Design the outlet of a clay-printing head. It narrows the paste from the feed tube to the printed bead.

- It hangs under a tube of 22 mm bore, on a clamped joint to DIN 32676: rim 50.5 mm, gasket bead on Ø43.5. Six grooves in the tube's bore, 4 mm wide and 0.8 mm deep, run down to the joint. It comes off by hand every day for washing.
- The outlet is 4 mm.
- The clamp reaches 11 mm below the joint. Keep at least 20 mm between it and the print.
- The last 10 mm may be no more than 10 mm across, so as not to touch the bead beside it.
- Clay with a shear strength of 20 kPa must flow without dead corners. A blockage can raise 3.2 MPa.
- The clay is abrasive and wet.
- One head uses one; 1,000 heads a year.

Everything here is round, so the nozzle is turned from 304 bar in one piece with its clamp rim.

It is 37 mm long, which leaves 26 mm between clamp and print. Inside, a plain cone runs from 22 mm at the joint to 6 mm over 18 mm, with no step of its own where clay could rest and dry. A 6 mm passage follows. Only the last 3.4 mm are at the full 4 mm restriction: a long narrow bore would add wall friction and pressure without improving the bead.

At the joint the need for no dead corners is not met: the tube's six grooves end square on the nozzle's face, in ledges 0.8 mm deep where clay rests. A nozzle opened to 23.6 mm would only move the fault, to pockets under the bore between the grooves. So the tube's designer is asked to slope the grooves out to the 22 mm bore over the tube's last 6 mm. The tube still lacks this change, and must have it before the head is made. The auger ends 7 mm above the tube's end, so the grooves keep their full depth all along it. The nozzle's mouth is 22 mm to suit, and the joint is free of ledges only with a tube made this way.

Outside, the body tapers to Ø8 and stays so over the last 12 mm. The wall round the 6 mm passage is then 1 mm. A blockage at 3.2 MPa stresses it to about 3.2 × 3 / 1 = 10 MPa, so it could wear a good deal before it fails.

The model, in CadQuery:

```python
"""Nozzle, drawn outlet up: z = 0 is its face at the joint, and z grows toward the outlet."""

import math
import cadquery as cq

# rims, bead grooves and 20 degree flanks of DIN 32676
FERRULE_D = 50.5
BEAD_D = 43.5
BORE_D = 22  # the tube's too: its grooves are to slope out to this bore above the joint
BARREL_D = 33
FERRULE_LAND = 2.85
BEAD_R = 1.6
NOZZLE_L = 37
NOZZLE_BORE = 4
NOZZLE_THROAT = 6
NOZZLE_LAND = 3.4


def ferrule(ferrule_d, tube_d):
    """The rim of a clamp ferrule, from its face at z = 0 back to the tube."""
    rim, tube = ferrule_d / 2, tube_d / 2
    return [(rim, 0), (rim, FERRULE_LAND), (tube, FERRULE_LAND + (rim - tube) * math.tan(math.radians(20)))]


NOZZLE = [(BORE_D / 2, 0), *ferrule(FERRULE_D, BARREL_D), (BARREL_D / 2, 8), (4, 25), (4, NOZZLE_L), (NOZZLE_BORE / 2, NOZZLE_L),
          (NOZZLE_BORE / 2, NOZZLE_L - NOZZLE_LAND), (NOZZLE_THROAT / 2, NOZZLE_L - NOZZLE_LAND - 0.6), (NOZZLE_THROAT / 2, 18)]

bead_groove = cq.Workplane("XZ").moveTo(BEAD_D / 2, 0).circle(BEAD_R).revolve(360, (0, 0, 0), (0, 1, 0))

result = (
    cq.Workplane("XZ")
    .polyline(NOZZLE)
    .close()
    .revolve(360, (0, 0, 0), (0, 1, 0))
    .cut(bead_groove)
)
```
